A cable runs along the open side of a robot's upper arm and needs a lid. The arm's rim is flat. Datum: the shoulder axis in that plane, with the elbow axis 403.1 mm along.

The rim's outline is an arc of radius 60.5 mm round the shoulder, one of 56 mm round the elbow, and straight sides 90 mm apart, blended at 150 mm radius.

M3 threads, square to the rim:
- round the shoulder at radius 55.7 mm: ±83° and 180° from the arm's direction;
- round the elbow at radius 51.2 mm: ±27° and ±124°;
- along the sides, 40.2 mm off the middle: at 118, 213 and 308 mm.

The cable stands up to 20 mm above the rim. A 1.2 mm gasket with 6.4 mm eyes must end up 1 mm thick. Splashes and wiping; nothing heavier than a leaning hand. Yearly need: 1,500.

Length is the problem here: the lid is about 520 mm long, and a moulding of that size never shrinks quite the same twice. The outer screws lie 504 mm apart. If shrinkage strays by 0.2%, each moves 252 × 0.002 = 0.5 mm from the middle. So the holes are 4.1 mm, which gives an M3 screw 0.55 mm each way.

I mould it in PC-ABS with a 2.4 mm wall, opening square to the flat rim. The crown stands 48 mm above the rim at the shoulder, 38.5 mm along the beam and 45.5 mm at the elbow. The cable's 20 mm fit under it everywhere.

Thirteen pockets, 6.6 mm wide, run out through the skin, so the screws need no long bosses. Pads of 6.4 mm hold the lid 1 mm off the metal and set the gasket's squeeze.

The part in build123d (millimetres):

```python
"""Upper arm cover. The shoulder axis is x, and z runs from it to the elbow axis. The arm's rim lies in the plane x = -104, and the lid rises from it toward -x."""

import functools
import math
from bisect import bisect
from build123d import *

LINK = 400  # from the shoulder axis to the elbow axis, along the stretched arm
ELBOW_OFFSET = 50  # the elbow axis stands so far ahead of the shoulder axis
ARM_LENGTH = math.hypot(LINK, ELBOW_OFFSET)
SEAM_GAP = 1  # between two links that turn on each other
SEAM_X = -52  # faces of the links at the shoulder and at the elbow, toward the upper arm
ARM_FACE = SEAM_X - SEAM_GAP
ARM_RIM = -104  # where the upper arm's cover parts
ARM_HALF = 45  # half the beam's width
COVER_WALL = 2.4
ARM_ENDS = [(0, 59, 60.5), (ARM_LENGTH, 54.5, 56)]  # place, radius at the face, radius at the rim
ARM_BLEND = (150, 12)  # radius from barrel to beam, at the rim and at the back of the cast arm; the lid uses only the first
ARM_COVER_DEPTH = [(0, 48), (70, 43), (120, 40), (200, 38.5), (290, 39), (340, 41), (ARM_LENGTH, 45.5)]
GASKET_GAP = 1
ARM_END_SCREWS = ((-83, 83, 180), (-124, -27, 27, 124))
ARM_BEAM_SCREWS = (118, 213, 308)  # on both edges
SCREW_INSET = 4.8  # from the skin
SCREW_SEAT = 4.5  # of cover under a screw head
SCREW_PAD = 6.4  # the cover stands on these pads, which limit the gasket's squeeze
ARM_COVER_HOLE = 4.1  # the long cover shrinks by a varying amount
POCKET_WIDTH = 6.6


def eased(rows, level=(False, False)):
    """A smooth function through rows (x, value); an end that is level has no slope."""
    xs, ys = zip(*rows)
    steps = [b - a for a, b in zip(xs, xs[1:])]
    rates = [(b - a) / h for a, b, h in zip(ys, ys[1:], steps)]
    slopes = [rates[0] * (not level[0]), *((p * k + q * h) / (h + k) for p, q, h, k in zip(rates, rates[1:], steps, steps[1:])), rates[-1] * (not level[1])]

    def value(x):
        if not xs[0] < x < xs[-1]:
            end = 0 if x <= xs[0] else -1
            return ys[end] + slopes[end] * (x - xs[end])
        k = bisect(xs, x) - 1
        h, t = steps[k], (x - xs[k]) / steps[k]
        return (1 - t) ** 2 * ((1 + 2 * t) * ys[k] + t * h * slopes[k]) + t * t * ((3 - 2 * t) * ys[k + 1] + (t - 1) * h * slopes[k + 1])

    return value


def arm_flank(radii, half, blend):
    """One side of the upper arm's outline: for each end, the centre of the blend, and where it touches barrel and beam, as (y, z)."""
    ends = []
    for (z, _, _), r, way in zip(ARM_ENDS, radii, (1, -1)):
        run = way * math.sqrt((r + blend) ** 2 - (half + blend) ** 2)
        ends.append((Vector(half + blend, z + run), Vector(0, z) + Vector(half + blend, run) * (r / (r + blend)), Vector(half, z + run)))
    return ends


def arm_radii(x, wall=0):
    return [face + (rim - face) * (x - ARM_FACE) / (ARM_RIM - ARM_FACE) - wall for _, face, rim in ARM_ENDS]


@functools.cache
def arm_cover_body(wall=0):
    """The cover's half of the upper arm: a loft between the two axes, closed at each end by half a dome."""
    radii = arm_radii(ARM_RIM)
    (low, low_barrel, low_beam), (high, high_barrel, high_beam) = arm_flank(radii, ARM_HALF, ARM_BLEND[0])
    depth = eased(ARM_COVER_DEPTH, (True, True))

    def half_width(z):
        if z < low_barrel.Y or z > high_barrel.Y:
            return math.sqrt(radii[0] ** 2 - z * z if z < low_barrel.Y else radii[1] ** 2 - (z - ARM_LENGTH) ** 2)
        return low.X - math.sqrt(ARM_BLEND[0] ** 2 - max(low_beam.Y - z, z - high_beam.Y, 0) ** 2)

    def quarter(z, hand):
        wide, deep, rim = hand * (half_width(z) - wall), depth(z) - wall, ARM_RIM + bool(wall)
        return Edge.make_bezier((rim, wide, z), (ARM_RIM - 0.72 * deep, 0.98 * wide, z), (ARM_RIM - deep, 0.68 * wide, z), (ARM_RIM - deep, 0, z))

    faces = []
    for hand in (1, -1):
        faces += Shell.make_loft([Wire([quarter(ARM_LENGTH * k / 40, hand)]) for k in range(41)]).faces()
        z = 0 if hand < 0 else ARM_LENGTH
        faces.append(Face.revolve(quarter(z, hand), 180, Axis((0, 0, z), (1, 0, 0))))
    rim = [edge for face in faces for edge in face.edges() if edge.bounding_box().min.X > ARM_RIM - 0.1]
    return Solid(Shell([*faces, Face(Wire(rim))])).fix()


def polar(radius, angle):
    return radius * math.cos(math.radians(angle)), radius * math.sin(math.radians(angle))


def drum(plane, diameter, z0, z1):
    return Solid.make_cylinder(diameter / 2, z1 - z0, plane.offset(z0))


def arm_spots():
    ends = [((0, z), r, polar(1, a + 90)) for (z, _, r), angles in zip(ARM_ENDS, ARM_END_SCREWS) for a in angles]
    beam = [((0, z), ARM_HALF, (hand, 0)) for z in ARM_BEAM_SCREWS for hand in (1, -1)]
    return [Plane((ARM_RIM, *(c + (r - SCREW_INSET) * w for c, w in zip(centre, way))), (0, *way), (-1, 0, 0)) for centre, r, way in ends + beam]


def lug(spot, width, z0, z1, draft=0.5):
    """A round-nosed bar along a cover screw that runs out through the skin and widens from z0 to z1."""
    grown = width + 2 * abs(z1 - z0) * math.tan(math.radians(draft))
    outlines = []
    for z, half in ((z0, width / 2), (z1, grown / 2)):
        nose = Edge.make_three_point_arc((0, half, z), (-half, 0, z), (0, -half, z))
        corners = [(0, -half, z), (14, -half, z), (14, half, z), (0, half, z)]
        outlines.append(spot * Wire([nose, *(Edge.make_line(a, b) for a, b in zip(corners, corners[1:]))]))
    return Solid.make_loft(outlines, ruled=True)


def pockets(spots, width=POCKET_WIDTH):
    return [lug(spot, width, SCREW_SEAT, 75) for spot in spots]


def pocket_walls(spots, width=POCKET_WIDTH):
    return [lug(spot, width + 3.2, 0, 75) for spot in spots]


def screw_pads(spots):
    return [drum(spot, SCREW_PAD, 0, GASKET_GAP + 0.5) for spot in spots]


ARM_RIM_PLANE = Plane((ARM_RIM, 0, 0), (0, 0, 1), (-1, 0, 0))


def beside_arm(gap=GASKET_GAP):
    return drum(ARM_RIM_PLANE, 3 * ARM_LENGTH, gap, 100)


outside = arm_cover_body() & beside_arm()
room = arm_cover_body(COVER_WALL)
spots = arm_spots()
width = POCKET_WIDTH
hole = ARM_COVER_HOLE

with BuildPart() as shell:
    add(outside)
    add(room.cut(*pocket_walls(spots, width)), mode=Mode.SUBTRACT)
    add(pockets(spots, width), mode=Mode.SUBTRACT)
    add(screw_pads(spots))
    with Locations(*spots):
        Hole(hole / 2, SCREW_SEAT + 1)

result = shell.part
```
